Left outer skin of a tracked robot, 40 a year; heat and spray. Its face stands 700 mm from the centreline. Points are back from the nose/up from the ground.

Lower edge: 0/602, 115/602, 216/638, 1795/527, 1903/492, 1988/486. Rear: 1997/618, 2027/1048. Upper edge: 1938/1130, 1200/1130, 1060/1000, 381/1000, 0/830.

Neighbouring skins, welded on, start further in: the nose's from 0/885 (35 in) to 330/1040 (40 in); the roof's at 1190, 60 in; the tail's at 2032/1110, 60 in. Others are welded to this skin's own edge: from 0/716 to 0/830 at the nose, from 381/1000 to 1200/1130 along the top, and from 1997/618 to 2027/1048 at the rear.

A line from 0/725 falls 4 degrees rearward. Along it, 37 below, M6 screws go into the hull at 22, 190, 558, 1036, 1514 and 1874. Mist nozzles, 14 mm across, sit 27 below at 319, 797, 1275 and 1753, each with M6 screws 22 either side, 40 below.

A control console, 332 × 186, enters at 1550/978, on four M6 screws spaced 370 × 218.

I cut the skin by laser from 3 mm DC01 and bend it, since 40 a year won't pay for a press tool. The three narrow strips where the body turns inward are bent off this sheet: one at the nose, one along the roof and one at the tail. Each bend replaces a visible weld, and stiffens a panel two metres long. The other edges that meet neighbouring skins are left for welding.

The screw row holds the skin along its lower edge. Its holes are 7 mm, and so are those for the nozzles' screws; the nozzles themselves get 18 mm.

The console's window is 336 × 190 mm, 2 mm clear all round. Sheet of 3 mm is too thin for M6 threads, and nobody can reach a loose nut behind it, so the console's four holes are 8.75 mm for pressed-in nuts. These holes are finished in a jig, because such nuts need a true hole: 8.75 mm, +0.08 and nothing under. The nuts' shanks measure up to 8.72 mm, so a hole of 8.7 mm could be 0.02 mm too small to let them in. There is one more 8 mm hole near the nose.

The model, in FreeCAD:

```python
"""Left flank. The nose lies at x = -1100, the centreline at y = 0 and the ground at z = 0; the left is -y.
The deck is the line that falls 4 degrees rearward from the nose."""

from math import atan2, degrees, tan
import FreeCAD as App
import Part
from FreeCAD import Vector

SKIN = 3
SEAM_GAP = 0.05
CLINCH_HOLE = 8.75  # +0.08/0, for pressed-in M6 nuts with shanks up to 8.72
PANEL_HOLE = 7
SIDES = (-1, 1)
NOSE, HALF_WIDTH, SEAM = -1100, 700, 450
GRILLE_FOOT, GRILLE_TOP, HOOD, ROOF = 716, 950, 1040, 1190
HOOD_CREASE, STEP_FOOT, STEP_RISE, ROOF_FRONT, ROOF_REAR = -840, -508, 128, -300, 845
DECK_FRONT, RAKE, DECK_LENGTH = 725, 4, 2000  # the deck falls to the rear with the tracks' upper run
TAIL_FOOT, TAIL_TOP = 33, 526  # above the deck
SHOULDER, SHOULDER_END, CHAMFER = 40, -40, 60
SKIRT, SKIRT_SCREW_DROP = 72, 37
FLANK_SCREWS = (22, 190, 558, 1036, 1514, 1874)  # along the deck
MIST_FIRST, MIST_PITCH, MIST_DROP, MIST_EARS, MIST_EAR_DROP = 319, 478, 27, 22, 40
RECESS_X, RECESS_Z, RECESS_WIDTH, RECESS_HEIGHT, RECESS_SCREWS = 450, 978, 326, 180, (370, 218)
FLANK_HOLE = (-1055, 750)
DECK = App.Placement(Vector(NOSE, 0, DECK_FRONT), App.Rotation(Vector(0, 1, 0), RAKE))


def deck(x, z):
    p = DECK.multVec(Vector(x, 0, z))
    return p.x, p.z


def corners(w, h):
    return [(x * w / 2, z * h / 2) for x in SIDES for z in SIDES]


def polygon(points):
    return Part.Face(Part.makePolygon([*points, points[0]]))


def holes(spots, d):
    """Cutters through the flank's skin at (x, z)."""
    return [Part.makeCylinder(d / 2, SKIN, Vector(x, -HALF_WIDTH, z), Vector(0, 1, 0)) for x, z in spots]


def window(x, z, w, h, r):
    box = Part.makeBox(w, SKIN, h, Vector(x - w / 2, -HALF_WIDTH, z - h / 2))
    return box.makeFillet(r, [e for e in box.Edges if e.Length < SKIN + 0.1])


def edges_of(facet):
    return list(zip(facet, [*facet[1:], facet[0]]))


def normal(facet):
    return sum((a.cross(b) for a, b in edges_of(facet)), Vector()).normalize()


def fold(facets, t, r=0, welded=()):
    """Sheet behind flat facets (corners run anticlockwise, seen from outside). Each facet is bent off the first
    earlier one that shares an edge with it; along other shared edges, and along those of `welded`, the inner corners meet for a weld."""
    r, facets = r or t, [[Vector(*p) for p in f] for f in facets]
    every = facets + [f for f in ([Vector(*p) for p in w] for w in welded) if f not in facets]

    def beside(a, b):
        return next((k for k, f in enumerate(every) if (b, a) in edges_of(f)), None)

    parents = []
    for i, f in enumerate(facets):
        shared = [beside(a, b) for a, b in edges_of(f)]
        parents.append(min([k for k in shared if k is not None and k < i], default=None))
    tangents, bodies = {}, []
    for i, facet in enumerate(facets):
        n, lines = normal(facet), []
        for a, b in edges_of(facet):
            k, along, back = beside(a, b), (b - a).normalize(), 0
            if k is not None:
                m = normal(every[k])
                turn = atan2(n.cross(m).dot(along), n.dot(m))
                bent = k < len(facets) and (parents[i] == k or parents[k] == i)
                back = (r + t * (turn > 0)) * tan(abs(turn) / 2) if bent else t * max(tan(turn / 2), 0) + SEAM_GAP
            shift = n.cross(along) * back
            lines.append((a + shift, b + shift, along, k))
        ends = []
        for (_, b, u, j), (c, _, v, k) in zip([lines[-1], *lines], lines):
            slant = u.cross(v).dot(n)
            if abs(slant) > 1e-6:
                tip = b + u * ((c - b).cross(v).dot(n) / slant)
                blunt = t * (slant > 0 and None not in (j, k) and (min(j, k) >= len(facets) or max(j, k) < len(facets) and parents[j] == parents[k] == i))  # where two seams or two bends meet
                b, c = tip - u * blunt, tip + v * blunt
            ends.append((b, c))
        for line, first, last in zip(lines, ends, [*ends[1:], ends[0]]):
            tangents[i, line[3]] = first[1], last[0]
        outline = [p for b, c in ends for p in ([b] if (c - b).Length < 1e-5 else [b, c])]
        bodies.append(polygon(outline).extrude(n * -t))
        if parents[i] is not None:
            (a, b), (c, d), m = tangents[i, parents[i]], tangents[parents[i], i], normal(facets[parents[i]])
            along = (b - a).normalize()
            a, b = a + along * max((d - a).dot(along), 0), b + along * min((c - b).dot(along), 0)
            turn = atan2(n.cross(m).dot(along), n.dot(m))
            section = polygon([a, b, b - n * t, a - n * t])
            if turn > 0:
                bodies.append(section.revolve(a - n * (r + t), along, degrees(turn)))
            else:
                bodies.append(section.revolve(a + n * r, along * -1, degrees(-turn)))
    return bodies[0].multiFuse(bodies[1:]).removeSplitter()


def in_plane(a, b, c, *xyz):
    """The point of the plane through a, b and c that has the two given coordinates."""
    n, k = tuple(normal([Vector(*a), Vector(*b), Vector(*c)])), xyz.index(None)
    found = a[k] - sum(n[i] * (xyz[i] - a[i]) for i in range(3) if i != k) / n[k]
    return tuple(found if v is None else v for v in xyz)


MIST_X = [MIST_FIRST + k * MIST_PITCH for k in range(4)]
FLANK_SPOTS = [(x, -SKIRT_SCREW_DROP) for x in FLANK_SCREWS]
MIST_SPOTS = [(x, -MIST_DROP) for x in MIST_X]
MIST_EAR_SPOTS = [(x + s * MIST_EARS, -MIST_EAR_DROP) for x in MIST_X for s in SIDES]
STEP_HEAD = (STEP_FOOT + STEP_RISE, HOOD + STEP_RISE)
HOOD_LINE = [(NOSE, GRILLE_FOOT), (NOSE, GRILLE_TOP), (HOOD_CREASE, HOOD), (STEP_FOOT, HOOD)]
CABIN_LINE = [(STEP_FOOT, HOOD), STEP_HEAD, (ROOF_FRONT, ROOF), (ROOF_REAR, ROOF), deck(DECK_LENGTH, TAIL_TOP), deck(DECK_LENGTH, TAIL_FOOT)]
SHELL_EDGE = SEAM + 0.5


def shell_facets(hand):
    """The outside of a side shell, by the piece that each facet belongs to."""
    W = HALF_WIDTH
    at = lambda xz, y: (xz[0], y, xz[1])
    h0, h1, h2, h3 = (at(c, SHELL_EDGE) for c in HOOD_LINE)
    _, c1, c2, c3, c4, c5 = (at(c, SHELL_EDGE) for c in CABIN_LINE)
    foot, cheek, temple, brow = (NOSE, W, GRILLE_FOOT), (NOSE, W, 830), (NOSE, W - 35, 885), (NOSE, 498, GRILLE_TOP)
    shoulder, shoulder_end = (-770, W - SHOULDER, HOOD), (SHOULDER_END - 50, W - SHOULDER, HOOD)
    crease = in_plane(brow, temple, shoulder, HOOD_CREASE, None, HOOD)
    ledge, ledge_end = in_plane(cheek, temple, shoulder, None, W, HOOD - SHOULDER), (SHOULDER_END, W, HOOD - SHOULDER)
    eave, eave_end = (100, W, ROOF - CHAMFER), (ROOF_REAR - 7, W, ROOF - CHAMFER)
    roof, roof_end = in_plane(shoulder_end, ledge_end, eave, None, W - CHAMFER, ROOF), (ROOF_REAR, W - CHAMFER, ROOF)
    step0, step1, step2 = (at(c, 520) for c in CABIN_LINE[:3])
    pillar0 = (STEP_FOOT + 60, 600, HOOD)
    pillar1 = in_plane(step0, step1, pillar0, STEP_FOOT + 143, None, HOOD + 88)
    pillar1 = in_plane(shoulder_end, roof, pillar0, pillar1[0], None, pillar1[2])
    step1 = in_plane(step0, pillar0, pillar1, STEP_HEAD[0], None, STEP_HEAD[1])
    pillar2 = in_plane(shoulder_end, roof, pillar0, -195, None, ROOF)
    step2 = in_plane(step1, pillar1, pillar2, ROOF_FRONT, None, ROOF)
    tail_top, tail_foot = at(CABIN_LINE[4], W - CHAMFER), at(CABIN_LINE[5], W)
    low = Vector(*at(deck(DECK_LENGTH, 0), W))
    down = DECK.Rotation.multVec(Vector(0, 0, -1))
    n = normal([Vector(*v) for v in (eave_end, roof_end, tail_top)])
    tail_edge = tuple(low + down * (n.dot(Vector(*eave_end) - low) / n.dot(down)))
    skirt = [(NOSE, 602), (-985, 602), deck(222, -SKIRT), deck(1804, -SKIRT), deck(1915, -100), deck(DECK_LENGTH, -100)]
    pieces = {
        "flank": [[*[at(c, W) for c in skirt[::-1]], foot, cheek, ledge, ledge_end, eave, eave_end, tail_edge, tail_foot],
                  [ledge, cheek, temple, shoulder], [eave_end, eave, roof, roof_end], [tail_edge, eave_end, roof_end, tail_top]],
        "nose corner": [[h2, crease, brow, h1], [h1, brow, temple, cheek, foot, h0], [h3, step0, pillar0, shoulder_end, shoulder, crease, h2]],
        "nose facet": [[brow, crease, shoulder, temple]],
        "shoulder strip": [[shoulder, shoulder_end, ledge_end, ledge]],
        "cabin cheek": [[shoulder_end, pillar0, pillar1, pillar2, roof], [shoulder_end, roof, eave, ledge_end], [pillar0, step0, step1, pillar1]],
        "cabin facet": [[pillar1, step1, step2, pillar2]],
        "roof edge": [[c2, c3, roof_end, roof, pillar2, step2], [c1, c2, step2, step1], [h3, c1, step1, step0], [c3, c4, tail_top, roof_end],
                      [c4, c5, tail_foot, tail_edge, tail_top]]}
    return {name: [[(x, hand * y, z) for x, y, z in f[::hand]] for f in facets] for name, facets in pieces.items()}


def shell(name, hand):
    facets = shell_facets(hand)
    return fold(facets[name], SKIN, welded=[f for fs in facets.values() for f in fs])


cutters = holes([deck(*s) for s in FLANK_SPOTS + MIST_EAR_SPOTS], PANEL_HOLE)
cutters += holes([FLANK_HOLE], 8)
cutters += holes([deck(*s) for s in MIST_SPOTS], 18)
cutters.append(window(RECESS_X, RECESS_Z, RECESS_WIDTH + 10, RECESS_HEIGHT + 10, 2))
cutters += holes([(RECESS_X + x, RECESS_Z + z) for x, z in corners(*RECESS_SCREWS)], CLINCH_HOLE)

result = shell("flank", -1).cut(cutters)
Part.show(result)
```
